Carrying a 157 x 83 mm laser head on M4 screws at (-71.5, 0) and (72, ±25), 6 mm deep, this plate aims it ±1 degree in pitch and yaw. In mm ahead and left of the head's centre, it lies on 8 x 4 mm discs sunk at (60, ±32) and on a pitch screw, whose 9 x 12 mm bush at (-97.5, 0) takes 30 N, and a yaw screw presses 35 N on an 8 x 2.5 mm pad at (-101, 10), 8 mm above the underside, both in a tunnel 27 mm wide, its roof 16.5 mm up. Four 6 mm springs at (5 and 25, ±16) pull it down 85 N on 2 x 18 mm pins 5 mm up, a fifth pulls 47 N on an M3 post at (-60, -25), and an M3 stop hangs at (60, 0); clean room, 150 a year.

Two different thicknesses follow from what the plate holds. Under the head it is 7 mm, enough for 6 mm of M4 thread and for grooves 3 mm deep, in which the spring pins lie 1 mm below the head's floor. The tongue at the rear is 13 mm thick, because it takes the 12 mm bush upright and the 8 mm pad in its side.

The tongue is 20 mm wide, which leaves 3.5 mm on each side and above it in the tunnel. At 1.1 degrees, where the screws' collars stop it as they are turned in, its tip, 169 mm from the pivots, has moved about 3.2 mm. As they are turned out, only the base plate, 3 mm below the tongue, stops it in pitch, at 1.0 degree, and the tunnel's side in yaw, at 1.2 degrees.

Where the tongue meets the thin plate, the section is about 23 x 7 mm. The pitch screw bends it with 30 x 16.5 / (23 x 7² / 6) = 2.6 MPa, which is little for 6061-T6.

The plate is milled and anodised. Its disc and pad seats are 8.1 mm across, for a 0.05 mm glue line.

CAD program (OpenSCAD, mm):

```openscad
// Tilt plate.

$fn = 96;

eps = 0.01;

EDGE = 0.5;
BOND = 0.05;  // glue line round the discs and the pad
BASE_T = 9;
BRIDGE_X = -97.5;
BRIDGE_L = 23;
GAP = 3;
TILT_T = 7;
TILT_Z = BASE_T + GAP;
TONGUE_END = BRIDGE_X - BRIDGE_L / 2;
TONGUE_ROOT = -81;
TONGUE_W = 20;
TONGUE_H = 13;
TONGUE_R = 2;
NECK_R = 6.5;
PIVOT = [60, -32];
SUPPORT = [60, 32];
STOP = [60, 0];
SEAT_D = 8;
SEAT_T = 4;
PAD_T = 2.5;
SPRINGS = [for (x = [5, 25], y = [-16, 16]) [x, y]];
SPRING_HOLE = 9;
GROOVE_L = 21;
GROOVE_W = 2.1;
GROOVE_DEEP = 3;
POST = [-60, -25];
BUSH_D = 9;
YAW_X = -101;
YAW_Z = 20;
HEAD_L = 157;
HEAD_W = 83;
HEAD_R = 10;
WELLS = [[-71.5, 0], [72, 25], [72, -25]];

// A block from x0 to x1 with round corners and a chamfered bottom edge.
module slab(x0, x1, w, r) {
    hull()
        for (x = [x0 + r, x1 - r], y = [-w / 2 + r, w / 2 - r])
            translate([x, y, 0]) {
                cylinder(h = EDGE, r1 = r - EDGE, r2 = r);
                translate([0, 0, EDGE])
                    cylinder(h = TONGUE_H - EDGE, r = r);
            }
}

// The inner fillet between tongue and head, at +y.
module neck() {
    translate([-HEAD_L / 2 - NECK_R, TONGUE_W / 2, 0])
        difference() {
            translate([0, -2 * EDGE, 0])
                cube([NECK_R + 2 * EDGE, NECK_R + 2 * EDGE, TONGUE_H]);
            translate([0, NECK_R, -eps]) {
                cylinder(h = TONGUE_H + 2 * eps, r = NECK_R);
                cylinder(h = EDGE + eps, r1 = NECK_R + EDGE + eps, r2 = NECK_R);
            }
        }
}

module blank() {
    slab(-HEAD_L / 2, HEAD_L / 2, HEAD_W, HEAD_R);
    slab(TONGUE_END, -HEAD_L / 2 + HEAD_R, TONGUE_W, TONGUE_R);
    neck();
    mirror([0, 1, 0]) neck();
}

module holes(points, d) {
    for (p = points)
        translate([p[0], p[1], -eps])
            cylinder(h = TONGUE_H + 2 * eps, d = d);
}

module groove() {
    linear_extrude(GROOVE_DEEP + eps)
        hull()
            for (side = [-1, 1])
                translate([0, side * (GROOVE_L - GROOVE_W) / 2])
                    circle(d = GROOVE_W);
}

difference() {
    blank();

    translate([TONGUE_ROOT, -HEAD_W / 2 - 1, TILT_T])
        cube([2 * HEAD_L, HEAD_W + 2, TONGUE_H]);

    holes(WELLS, 4);
    holes([STOP, POST], 3);
    holes(SPRINGS, SPRING_HOLE);

    for (p = SPRINGS)
        translate([p[0], p[1], TILT_T - GROOVE_DEEP])
            groove();

    for (p = [PIVOT, SUPPORT])
        translate([p[0], p[1], -eps])
            cylinder(h = SEAT_T + eps, r = SEAT_D / 2 + BOND);

    holes([[BRIDGE_X, 0]], BUSH_D);

    translate([YAW_X, TONGUE_W / 2 + eps, YAW_Z - TILT_Z])
        rotate([90, 0, 0])
            cylinder(h = PAD_T + eps, r = SEAT_D / 2 + BOND);
}
```
